The rear bearing of a motor must slide lengthwise in an aluminium shield as the shaft grows, yet its seat must not wear or open up. A liner between the two has to see to that.

- Shield: A356, with a neck about 110 mm outside and an 80 mm bore held to JS6. The bore is 25 mm deep, from an inner step of 74 mm diameter to the open rear face.
- Bearing: 72 mm outside, 17 mm wide, starting at the step's level. Its outer ring must always slide.
- A cap lies on the neck's rear face, and its spigot, 71.96 mm across and 5 mm long, enters the liner.
- Radial load 460 N; from 20 C to 103 C.
- 2,000 a year.

The liner has to stay tight in aluminium that grows faster than it does. A356 grows by 21.5e-6 per K and C45 by 11.5e-6, so over 83 K the 80 mm bore gains about 10e-6 x 80 x 83 = 0.066 mm on the liner. I turn the outside to 80.10 mm, so 0.034 mm of grip is left when hot. That is why the outside is held to js6: the two bands together can use up 0.02 mm of that, which leaves little more than 0.01 mm.

Shrinking it in squeezes the 4 mm wall, and the bore closes by about 0.05 mm. It is therefore turned to 72.08 mm and ends near 72.03 mm, a sliding fit for the bearing and room for the cap's spigot.

C45 has the bearing's own expansion, but the squeezed bore springs back as the grip eases: about half of the 0.066 mm lost when hot, 0.03 mm, returns at the bore, and the bearing's play grows from 0.03 to about 0.06 mm. So the liner doesn't wholly keep the seat from opening up. It halves what a bare aluminium bore would gain on the bearing, 10e-6 x 72 x 83 = 0.06 mm. The ring still slides, and C45 resists the fretting that would wear aluminium. To end the opening, the shield itself must change, to grey iron. At about 11e-6 per K it stays within 0.5e-6 x 72 x 83 = 0.003 mm of the bearing, which can then slide in the iron itself, bored to 72 G7, without a liner. The shield becomes 2.7 times as heavy. The length is 24.8 mm, 0.2 mm under the neck's depth, so that the cap bears on the neck. It is turned from tube, with 1 mm chamfers to lead both fits in.

The part in build123d (millimetres):

```python
"""Rear liner."""

from math import dist
from build123d import *

HOUSING_END = 444
REAR_BEARING, REAR_BEARING_Z = (35, 72, 17), 455  # 6207
REAR_LINER_D = 80
NECK_END = 480


def broken(points):
    """The outline with each third number laid out as a chamfer."""
    out = []
    for k, (r, z, *size) in enumerate(points):
        for near in (points[k - 1], points[(k + 1) % len(points)]) if size else ():
            share = size[0] / dist((r, z), near[:2])
            out.append((r + (near[0] - r) * share, z + (near[1] - z) * share))
        if not size:
            out.append((r, z))
    return out


def rounded(points, plane=Plane.XY):
    """A sketch of the outline with each third number as a radius."""
    with BuildSketch() as shape:
        Polygon(*[p[:2] for p in points], align=None)
        for x, y, radius in (p for p in points if len(p) > 2):
            fillet(shape.vertices().sort_by_distance((x, y, 0))[0], radius)
    return plane * shape.sketch


def section(points):
    """The half section of a turned shape."""
    return rounded(broken(points), Plane.XZ)


def ring(outside, inside, length, edge=None):
    size = [edge] if edge else []
    return [(inside / 2, 0, *size), (outside / 2, 0, *size), (outside / 2, length, *size), (inside / 2, length, *size)]


NECK = NECK_END - HOUSING_END
REAR_LINER_Z = REAR_BEARING_Z - HOUSING_END
REAR_LINER_L = NECK - REAR_LINER_Z - 0.2
REAR_SHRINK = 0.1  # still tight with the shield hot
REAR_LINER_BORE = REAR_BEARING[1] + 0.08  # closes by 0.05 when shrunk in; the outer ring slides
REAR_LINER = ring(REAR_LINER_D + REAR_SHRINK, REAR_LINER_BORE, REAR_LINER_L, 1)
points = REAR_LINER

with BuildPart() as piece:
    revolve(section(points), Axis.Z)

result = piece.part
```
